Pool staff want somewhere to clip a light hand line on the robot's handle. Design the small eye for it, 200 a year.

It is held by an M6 screw whose head is 10 mm across, on a spacer of the same diameter that keeps it just clear of a round plastic clamp. The screw's axis is 9 mm from the clamp's end. The hook is up to 10 mm thick, and it has to pass through the eye without touching the clamp. The line pulls with up to 100 N in the plane of the eye. The part is always wet with chlorinated water and is handled with bare hands.

A flat tab is strong enough, since the pull lies in its own plane, but it needs a stop against turning, as worked out below, so it has two bent ears. I laser cut it from 1.5 mm 316, which needs no coating that a hook would scrape off.

The eye is 12 mm across, for the 10 mm hook, with its centre 22 mm from the screw. Its near edge is then 16 mm from the screw and 7 mm past the clamp's end, so the hook goes through freely.

The outline widens from about 13 mm at the screw to 19 mm at the eye, with large rounds that are kind to hands. The laser leaves the edges of the sheet sharp, though, so I have the blanks tumbled before they are bent, until all edges, the eye's and the ears' too, are broken by about 0.3 mm. The program draws them square. Beside the eye about 3.5 mm of metal is left on each side. That is 10.6 mm² in all, so 100 N straight out from the screw gives under 10 MPa. Across the tab the same pull has a lever of 22 mm. That makes 2.2 N m and at most about 62 MPa beside the screw hole, where 316 yields at some 200 MPa. The screw hole is 6.5 mm, and the head and the spacer both cover it.

The screw alone can't keep the tab from turning. The plastic under the spacer bears about 900 N for long (44 mm² at 20 MPa). With a friction of 0.2 on two faces, 4.1 mm from the axis, that holds only 1.5 of the 2.2 N m, and the eye of a plain flat tab can swing over the clamp, where the hook touches it. So the tab has two ears, 5 mm long and 10 mm deep, bent down toward the clamp from its long edges, and is 24 mm wide over them. They start 9.5 mm from the screw, 0.5 mm past the clamp's end, and stop against it within about 5°, the slack of the screw holes included. They end 1.5 mm short of the eye, out of the hook's way.

The other 0.7 N m presses one ear, 11 mm off the axis, against the clamp with about 64 N. The clamp is 66 mm round and its rim is chamfered, so the ear meets its end only from 4 mm down, over some 4 mm. Between its broken edges the ear is 0.9 mm wide there. That makes about 18 MPa on the plastic, within the same 20 MPa, and bends the ear with about 65 MPa. Where the ear joins the flat, though, the push has a lever of 7 mm and twists a strip 5 mm wide and 1.5 mm thick with 0.45 N m. That is about 145 MPa in shear at its surface, where 316 yields at some 115. The strip as a whole gives way only at about 0.58 N m, so the stop holds, but under the full pull across the tab the ear can take a slight set.

CAD program (CadQuery, mm):

```python
"""Eye tab."""

import cadquery as cq

THIN = 1.5
EAR_FROM, EAR_L, EAR_H, EAR_OUT = 9.5, 5, 10, 12  # the ears stop the tab against the clamp's end, 9 from the screw; EAR_OUT is half the width over them

# The ears and the strip between them, as bent at an inner radius of THIN
EARS = [(EAR_OUT, -EAR_H), (EAR_OUT, THIN), (-EAR_OUT, THIN), (-EAR_OUT, -EAR_H),
        (THIN - EAR_OUT, -EAR_H), (THIN - EAR_OUT, 0), (EAR_OUT - THIN, 0), (EAR_OUT - THIN, -EAR_H)]

ears = (
    cq.Workplane("YZ").workplane(offset=EAR_FROM)
    .polyline(EARS).close().extrude(EAR_L)
    .edges("|X").edges(">>Z[-2]").fillet(THIN)
    .edges("|X").edges(">Z").fillet(2 * THIN)
    .edges("|Y").edges("<Z").fillet(1.5)  # the ears' lower corners
)

# Edges are drawn square; the blank is tumbled before bending, until all of them are broken by 0.3
tab = (
    cq.Workplane("XY")
    .polyline([(-6, -5.5), (32, -11), (32, 11), (-6, 5.5)]).close().extrude(THIN)
    .edges("|Z").edges("<X").fillet(5)
    .edges("|Z").edges(">X").fillet(8.5)
    .union(ears)
    .cut(cq.Workplane("XY").circle(6.5 / 2).extrude(THIN))
    .cut(cq.Workplane("XY").center(22, 0).circle(12 / 2).extrude(THIN))
)

result = tab
```
